We need one body for a small solar robot with a flower on top. Datum: floor midway between the drive tips; x right, y forward, z up, in mm.

Glass cells, 35×13.9×1.1, lit-face centres: (0, 15.1, 28.6), front edge down 19°; (±19, −12.2, 27), swept 44.5°, drooped 21°, rolled forward 16°. Two 0.6 leads drop from each wing's root.

Ø0.9 wires: hoop, crown 6.9 wide at (0, −12.6, 29.4), legs splayed 27°, raked forward 15°; tail from (0, −29.1, 0), 14.5 up leaning 7° back, then 7 turned 36° forward.

Stem: vertical, Ø2.5, end (0, −20.2, 26.3), flat forward. Lower petals' backs: sphere R30.5 about (0, 17.9, 58). Capacitor Ø8×16: rear (0, −26.8, 8.4), rising forward 42°. Board tongue 3.6×2.6×0.8: (0, 7.1, 24.1), rising backward 55°. Behind the board, two capacitors Ø6.3×11 end to end: axis along x through (0, 5.9, 20.2), each from 1.7 off the middle outward.

Fingers push any of these with 1 N. Sun warms it to 55 °C.

Nearly every neighbour sits at its own angle, and only one body is wanted, so I print it in PA12 powder, hollow side up, and lacquer it. A mould would need slides for most of these seats.

The body is a spoon-shaped shell, 23.6 mm wide with a 1 mm wall. Its hollow takes the capacitor and leads. A 4 mm bulkhead and keel hold the wires in slots with vee floors, which centre them despite 0.15 mm of play.

Each wing lies in a tray 11 mm long at the rear edge and 6 mm at the front, with a claw over the root and a window for the leads. The front cell's ledge is 10.5 mm long and passes the cell's middle, so the cell does not tip. It can still slide forward: its 19° slope asks for a friction of 0.34, smooth nylon on glass may give less, and no rim stands ahead of it. The drooped wings can slide outward too, so tape all three cells in place until the silicone sets. Recesses leave 0.5 mm for silicone, because nylon outgrows glass by about 0.04 mm over 12 mm in the sun.

The stem's socket has a flat that faces the flower forward. Two beads support the lower petals.

CAD program (CadQuery, mm):

```python
"""Leaf. The chassis."""

import cadquery as cq
from math import cos, radians, sin, sqrt, tan

GLUE = 0.05  # bond line on the face that a piece rests on
FIT = 0.15  # play on each side in printed sockets and slots, which the glue fills
LEAD_IN = 0.3
SIDES = (-1, 1)  # left, right
LOW = (True, True, False)
WALL, RIM_EDGE = 1.0, 0.4
ARCH_Y, ARCH_Z, ARCH_R = 1.0, -11.8, 39.0
LEAF_SINK = 0.3  # the widest line lies this far under the rim
LEAF_ROWS = [  # degrees back from the top of the arch, half width, height
    (-20, 3.0, 4.1), (-15, 3.1, 4.2), (-10, 3.5, 4.8), (-4, 4.5, 5.9), (1, 5.6, 6.7), (7, 7.2, 7.2), (12, 8.7, 7.5), (17, 10.1, 7.6),
    (22, 11.2, 7.6), (28, 11.8, 7.6), (34, 11.6, 7.4), (39, 11.0, 7.0), (44, 9.9, 6.3), (48, 8.5, 5.5), (51.5, 6.8, 4.4), (54.2, 4.8, 3.1),
    (56.0, 2.6, 1.7), (56.7, 0.4, 0.25)]
NECK_END = -4  # the neck is solid ahead of this angle
RIB = 1.2
HOLDER = 4.0  # thickness of the slotted bulkhead and keel that hold the wires
REACH = 12  # fittings are drawn this tall and trimmed to the wall
FLOWER_Y, FLOWER_Z, FLOWER_TILT = -8.3, 43.5, 29
BOWL_R, PETAL_T = 30.0, 1.0
STEM_D, STEM_STRAIGHT, STEM_R = 2.5, 6.5, 12.0
FOOT_L, FOOT_KEY, FOOT_FLAT = 3.6, 1.6, 0.6
SOCKET_D = 4.8
REST_AT, REST_R = (3.6, 1.6, 31.3), 2.2
BEAD_SPHERE, BEAD_SUNK, BACK_SLOPE = 4.5, 4.0, 28  # the blend where the stem meets the leaf
CELL_L, CELL_W, CELL_T = 35.0, 13.9, 1.1
PAD_X = 15.3
PAD_Y = -5.2
NOSE_Y, NOSE_Z, NOSE_SLOPE = 15.1, 28.6, 19
WING_X, WING_Y, WING_Z = 19.0, -12.2, 27.0
WING_SWEEP, WING_DROOP, WING_ROLL = 44.5, 21, 16
SEAT_ROWS = [(0.6, 11.0, 6.0, 15.2), (2.4, 11.0, 6.0, 15.2), (4.6, 10.0, 4.0, 5.5)]  # under the wing's face, length at the rear, at the front, width
SEAT_RIM, SEAT_CORNER = 1.0, 1.2
CLAW_Y, CLAW_W, CLAW_OVER, CLAW_T = -4.2, 3.0, 1.2, 1.0  # it hooks over the wing's root
WINDOW_L, WINDOW_W, WINDOW_DEEP, CHANNEL = 6.0, 3.0, 4.0, 1.1  # room for the root's solder joint and both leads
LEDGE_ROWS = [(0.0, 12.0, 10.5), (1.0, 12.0, 10.5), (2.6, 4.0, 5.5)]  # under the front cell's back, width, length
BED, BED_LAND, BED_CORNER = 0.5, 1.0, 0.5  # elastic bond line under each cell, and the land beside it on which the glass rests
TRACK, SPLAY, RAKE = 39.0, 27, 15
SHAFT_D = 0.8
SHAFT_OUT = 4.0
WIRE_D = 0.9
WIRE_CHAMFER = 0.15
LEG_BEHIND, LEG_FROM, HOOP_H = 4.6, 7.4, 31.5  # behind the motor's axis, heel on the motor, height of the crown
TOE_L = 4.0  # bent square to the leg, it clocks the mount
HOOP_GRIP, TAIL_FREE, TAIL_CHEEK = 3.8, 10.8, 0.8  # depth in the bulkhead, length under the keel, keel ahead of the wire
THIGH_FROM, THIGH_L, THIGH_IN, THIGH_OUT, THIGH_T = 20.0, 9.0, 1.0, 1.8, 3.6  # channels that lead the legs on below the bulkhead
TAIL_Y, TAIL_LEAN, TAIL_L = -29.1, 7, 14.5
TAIL_BEND, TAIL_ROOT = 36, 7.0
BOARD_T = 0.8
BOARD_Y, BOARD_Z, BOARD_SLOPE = 7.1, 24.1, 55
TONGUE_W, TONGUE_L = 3.6, 2.6
SMALL_D = 6.3
SMALL_L = 11.0
SMALL_X, SMALL_Y = 1.7, 2.5  # base and axis on the board
BIG_D = 8.0
BIG_L = 16.0
BIG_Y, BIG_Z, BIG_SLOPE = -26.8, 8.4, 42  # its rear end
SADDLES = (9.0, 12.6)  # ribs along the big capacitor
SMALL_CLEAR = 0.35  # to the board's lug


def pos(x, y, z):
    return cq.Location(cq.Vector(x, y, z))


def rot(x, y, z):
    """Turns about x, then the new y, then the new z."""
    origin = cq.Vector(0, 0, 0)
    return (cq.Location(origin, cq.Vector(1, 0, 0), x) * cq.Location(origin, cq.Vector(0, 1, 0), y)
            * cq.Location(origin, cq.Vector(0, 0, 1), z))


def placed(where, part):
    return cq.Workplane(obj=part.val().moved(where))


TIP_Z = SHAFT_D / 2 * sqrt(1 - (cos(radians(SPLAY)) * cos(radians(RAKE))) ** 2)
LEGS = pos(0, 0, TIP_Z) * rot(RAKE, 0, 0)
MOTOR = {s: LEGS * pos(s * TRACK / 2, 0, 0) * rot(0, -s * SPLAY, 0) * pos(0, 0, SHAFT_OUT) for s in SIDES}
HOOP = LEGS * pos(0, -LEG_BEHIND, HOOP_H)
CROWN = TRACK / 2 - HOOP_H * tan(radians(SPLAY))  # half length, to the corner
LEG_L = HOOP_H / cos(radians(SPLAY)) - SHAFT_OUT - LEG_FROM
TAIL = pos(0, TAIL_Y, (WIRE_D / 2 - WIRE_CHAMFER) * sin(radians(TAIL_LEAN))) * rot(TAIL_LEAN, 0, 0)
TAIL_KNEE = pos(0, 0, TAIL_L) * rot(-TAIL_BEND, 0, 0)
HEEL = (CROWN + LEG_L * sin(radians(SPLAY)), -LEG_L * cos(radians(SPLAY)))
TOE = (HEEL[0] - TOE_L * cos(radians(SPLAY)), HEEL[1] - TOE_L * sin(radians(SPLAY)))
HOOP_CORNERS = [(-x, z) for x, z in (TOE, HEEL, (CROWN, 0))] + [(CROWN, 0), HEEL, TOE]
TAIL_CORNERS = [(0, 0), (0, TAIL_L), (TAIL_ROOT * sin(radians(TAIL_BEND)), TAIL_L + TAIL_ROOT * cos(radians(TAIL_BEND)))]
FLOWER = pos(0, FLOWER_Y, FLOWER_Z) * rot(FLOWER_TILT - 90, 0, 0)
STEM_TURN = 90 - FLOWER_TILT
STEM_FOOT = pos(0, STEM_R, -STEM_STRAIGHT) * rot(STEM_TURN, 0, 0) * pos(0, -STEM_R, -FOOT_L)
NOSE = pos(0, NOSE_Y, NOSE_Z) * rot(-NOSE_SLOPE, 0, 0)
WING = {s: pos(s * WING_X, WING_Y, WING_Z) * rot(0, 0, -s * WING_SWEEP) * rot(0, s * WING_DROOP, 0) * rot(-WING_ROLL, 0, 0) for s in SIDES}
BOARD = pos(0, BOARD_Y, BOARD_Z) * rot(-BOARD_SLOPE, 0, 0)
SMALL = {s: BOARD * pos(s * SMALL_X, SMALL_Y, -SMALL_D / 2 - GLUE) * rot(0, 0, 90 - 90 * s) * rot(0, 90, 0) for s in SIDES}
BIG = pos(0, BIG_Y, BIG_Z) * rot(BIG_SLOPE + 90, 0, 0) * pos(0, 0, -BIG_L)


def leaf_form(inset=0.0, start=LEAF_ROWS[0][0]):
    """The leaf's outer body, or one that lies so far inside it, from that angle to the tip."""
    widest, full_w, full_h = max(LEAF_ROWS, key=lambda row: row[1])
    sections = []
    for angle, w, h in (row for row in LEAF_ROWS if row[0] >= start):
        rear = max(angle - widest, 0) / (LEAF_ROWS[-1][0] - widest)
        share = w / full_w if rear else 1
        station = pos(0, ARCH_Y, ARCH_Z) * rot(angle, 0, 0) * pos(0, inset * rear, ARCH_R - LEAF_SINK)
        ellipse = cq.Workplane().ellipse(w - inset * share, h - inset * share).val()
        sections.append(ellipse.moved(station * rot(90, 0, 0)))
    return cq.Workplane(obj=cq.Solid.makeLoft(sections))


def flat_round(d, flat):
    """A round with one flat, toward +y, that clocks it."""
    half = sqrt((d / 2) ** 2 - flat ** 2)
    return cq.Workplane().moveTo(-half, flat).threePointArc((0, -d / 2), (half, flat)).close()


def wire_slot(plane, corners):
    """A flat slot with a 90 degree vee for its floor. A bent wire, pushed home, centres in the vee along all its legs, whatever the slot's play."""
    return (
        cq.Workplane(plane)
        .polyline(corners[::-1]).close()
        .offset2D((WIRE_D / 2 + GLUE) * sqrt(2), "intersection")
        .extrude(WIRE_D / 2 + FIT, both=True, taper=45)
    )


def thigh():
    """The channel that runs down the right leg; its mouth, which faces inward, has a lead-in."""
    mouth = WIRE_D / 2 + FIT + LEAD_IN
    channel = (
        cq.Workplane()
        .box(THIGH_IN + THIGH_OUT, THIGH_T, THIGH_L, centered=(False, True, False))
        .edges("|Z and >X").fillet(WALL)
        .cut(cq.Workplane().polygon(4, 2 * mouth).extrude(THIGH_L))
    )
    return placed(MOTOR[1] * pos(-THIGH_IN, -LEG_BEHIND, THIGH_FROM), channel)


def petal_rest():
    """A bead on the right of the neck, hollowed to the back of the lower petal."""
    bead = placed(pos(*REST_AT) * rot(90, 0, 0), cq.Workplane().sphere(REST_R))
    bowl = cq.Workplane().sphere(BOWL_R + PETAL_T / 2 + GLUE)
    return bead.cut(placed(FLOWER * pos(0, 0, BOWL_R) * rot(0, -90, 0), bowl))


def wing_seat():
    """The tray on the right shoulder. The wing stops on its rear and inner rims, and a claw over the root keeps it from tipping."""
    root = WING[1] * pos(-CELL_L / 2 - GLUE, -CELL_W / 2 - GLUE, 0)
    floor, rim, across = -CELL_T - GLUE, -SEAT_ROWS[0][0], GLUE + CELL_W + 2 * FIT
    rows = []
    for down, rear, front, width in SEAT_ROWS:
        corners = [(-SEAT_RIM, -SEAT_RIM), (rear, -SEAT_RIM), (front, width), (-SEAT_RIM, width), (-SEAT_RIM, -SEAT_RIM)]
        rows.append(cq.Sketch().polygon(corners).vertices().fillet(SEAT_CORNER).moved(pos(0, 0, -down)))
    tray = (
        cq.Workplane("YZ")
        .polyline([(0, floor), (across, floor), (across, rim - LEAD_IN), (across + 2 * LEAD_IN, rim + LEAD_IN),
                   (-2 * LEAD_IN, rim + LEAD_IN), (0, rim - LEAD_IN)])
        .close()
        .extrude(CELL_L)
    )
    # the claw's underside slopes, so that the glass wedges down onto the floor
    top = GLUE + LEAD_IN / 2 + CLAW_T
    claw = (
        cq.Workplane("XZ", origin=(0, CELL_W / 2 + CLAW_Y + CLAW_W / 2, 0))
        .polyline([(-SEAT_RIM, floor), (0, floor), (0, GLUE), (CLAW_OVER, GLUE + LEAD_IN), (CLAW_OVER, top), (-SEAT_RIM, top)])
        .close()
        .extrude(CLAW_W)
        .edges("|Y and >Z").fillet(RIM_EDGE)
    )
    seat = cq.Workplane().placeSketch(*rows).loft(ruled=True).cut(tray).union(claw)
    return placed(root, seat)


def lead_way():
    """Under the right wing: a window into the hollow below the root's solder joint, and a channel to it for the lead from the tip."""
    way_in = (
        cq.Workplane()
        .center((WINDOW_L - WINDOW_W) / 2, 0)
        .slot2D(WINDOW_L, WINDOW_W)
        .extrude(-WINDOW_DEEP)
        .union(cq.Workplane(origin=(0, 0, -CHANNEL)).box(PAD_X, CHANNEL, CHANNEL, centered=(False, True, False)))
    )
    return placed(WING[1] * pos(-PAD_X, PAD_Y, -CELL_T), way_in)


def wing_bed():
    """A recess for the silicone in the right tray's floor, which lets the nylon grow under the glass in the sun. It opens into the window."""
    _, rear, front, width = SEAT_ROWS[0]
    under_glass = cq.Workplane(origin=(BED_LAND, BED_LAND, -BED)).box(CELL_L, CELL_W - 2 * BED_LAND, BED, centered=False)
    bed = (
        cq.Workplane()
        .polyline([(-SEAT_RIM, -SEAT_RIM), (rear, -SEAT_RIM), (front, width), (-SEAT_RIM, width)]).close()
        .offset2D(-BED_LAND, "intersection")
        .extrude(-BED)
        .intersect(under_glass)
        .edges("|Z").fillet(BED_CORNER)
    )
    return placed(WING[1] * pos(-CELL_L / 2 - GLUE, -CELL_W / 2 - GLUE, -CELL_T), bed)


def nose_bed():
    """The like recess in the ledge, open to the rear on both sides of the neck."""
    _, width, length = LEDGE_ROWS[0]
    bed = (
        cq.Workplane()
        .box(width - 2 * BED_LAND, length - BED_LAND, BED, centered=(True, False, False))
        .edges("|Z and >Y").fillet(BED_CORNER)
    )
    return placed(NOSE * pos(0, -CELL_W / 2 - GLUE, -CELL_T - BED), bed)


def nose_ledge():
    """The neck spreads under the front cell to beyond its middle, so that it does not tip. The step behind it sets its place, but nothing ahead keeps it from sliding until the silicone sets."""
    rows = [
        cq.Sketch().rect(width, length).vertices().fillet(SEAT_CORNER).moved(pos(0, length / 2, -down))
        for down, width, length in LEDGE_ROWS
    ]
    ledge = cq.Workplane().placeSketch(*rows).loft(ruled=True)
    return placed(NOSE * pos(0, -CELL_W / 2 - GLUE, -CELL_T - GLUE), ledge)


outside, room, in_wall = leaf_form(), leaf_form(WALL, NECK_END), leaf_form(WALL / 2)
foot, seat, rest = FLOWER * STEM_FOOT, wing_seat(), petal_rest()
way_in, channel, ledge = lead_way(), thigh(), nose_ledge()
side_bed, front_bed = wing_bed(), nose_bed()

# all that stands in the hollow
fittings = placed(HOOP * pos(0, 0, -HOOP_GRIP), cq.Workplane().box(2 * REACH, HOLDER, REACH, centered=LOW))
fittings = fittings.union(placed(
    TAIL * pos(0, TAIL_CHEEK - REACH / 2, TAIL_FREE),
    cq.Workplane().box(HOLDER, REACH, TAIL_L - TAIL_FREE + WALL, centered=LOW)))
fittings = fittings.union(placed(
    TAIL * TAIL_KNEE * pos(0, TAIL_CHEEK - REACH / 2, 0),
    cq.Workplane().box(HOLDER, REACH, TAIL_ROOT + 2 * WALL, centered=LOW)))
for along in SADDLES:
    fittings = fittings.union(placed(
        BIG * pos(0, BIG_D / 4 + REACH / 2, BIG_L - along),
        cq.Workplane().box(BIG_D + 2 * WALL, REACH, RIB)))
fittings = fittings.union(placed(foot * pos(0, 0, -WALL), cq.Workplane().cylinder(REACH, SOCKET_D / 2, centered=LOW)))
fittings = fittings.intersect(in_wall)

arch = cq.Workplane("YZ", origin=(-ARCH_R, ARCH_Y, ARCH_Z)).circle(ARCH_R).extrude(2 * ARCH_R)
leaf = outside.cut(arch)
leaf = leaf.faces("%CYLINDER").edges("not |X").fillet(RIM_EDGE)
for blob in (seat, rest):
    leaf = leaf.union(blob.mirror("YZ", union=True))
leaf = leaf.union(placed(
    foot * pos(0, 0, FOOT_L) * rot(BACK_SLOPE, 0, 0) * pos(0, 0, -BEAD_SUNK) * rot(0, 90, 0),
    cq.Workplane().sphere(BEAD_SPHERE)))
leaf = leaf.cut(room).union(fittings)
leaf = leaf.cut(way_in).cut(way_in.mirror("YZ"))

# ledge for the front cell
leaf = leaf.cut(placed(
    NOSE * pos(0, 0, -CELL_T - GLUE),
    cq.Workplane().box(CELL_L, CELL_W + 2 * GLUE, REACH, centered=LOW)))
leaf = leaf.union(ledge)

# beds for the cells' silicone
leaf = leaf.cut(side_bed).cut(side_bed.mirror("YZ")).cut(front_bed)

# keyed socket for the stem
leaf = leaf.cut(placed(foot, flat_round(STEM_D + 2 * FIT, FOOT_FLAT + FIT).extrude(FOOT_KEY)))
leaf = leaf.cut(placed(
    foot * pos(0, 0, FOOT_KEY - LEAD_IN),
    cq.Workplane().cylinder(2 * FOOT_L, STEM_D / 2 + FIT, centered=LOW)))

# slotted lug for the board's tongue
lug = BOARD * pos(0, 0, BOARD_T / 2) * rot(90, 0, 0)
slot_w, slot_t = TONGUE_W + 2 * FIT, BOARD_T + 2 * FIT
mouth = cq.Workplane().rect(slot_w + 2 * LEAD_IN, slot_t + 2 * LEAD_IN).extrude(LEAD_IN, taper=45)
leaf = leaf.union(placed(lug, cq.Workplane().box(slot_w + 2 * WALL, slot_t + 2 * WALL, TONGUE_L + 2 * WALL, centered=LOW)))
leaf = leaf.cut(placed(lug, cq.Workplane().box(slot_w, slot_t, TONGUE_L + LEAD_IN, centered=LOW).union(mouth)))
leaf = leaf.cut(placed(SMALL[1] * pos(0, 0, -SMALL_X), cq.Workplane().cylinder(SMALL_L, SMALL_D / 2 + SMALL_CLEAR)))

# slots for the two wires and the bed of the big capacitor
leaf = leaf.union(channel).union(channel.mirror("YZ"))
leaf = leaf.cut(placed(HOOP, wire_slot("XZ", HOOP_CORNERS[1:-1])))
leaf = leaf.cut(placed(
    HOOP * pos(0, 0, -HOOP_GRIP),
    cq.Workplane("YZ")
    .polygon(4, 2 * (WIRE_D / 2 + FIT + LEAD_IN))
    .extrude(CROWN + HOOP_GRIP * tan(radians(SPLAY)) - THIGH_IN, both=True)))
end_y, end_z = TAIL_CORNERS[-1]
leaf = leaf.cut(placed(TAIL, wire_slot("YZ", [*TAIL_CORNERS, (end_y + WALL, end_z - 2 * WALL)])))
leaf = leaf.cut(placed(BIG, cq.Workplane().cylinder(BIG_L, BIG_D / 2 + GLUE, centered=LOW)))

result = leaf
```
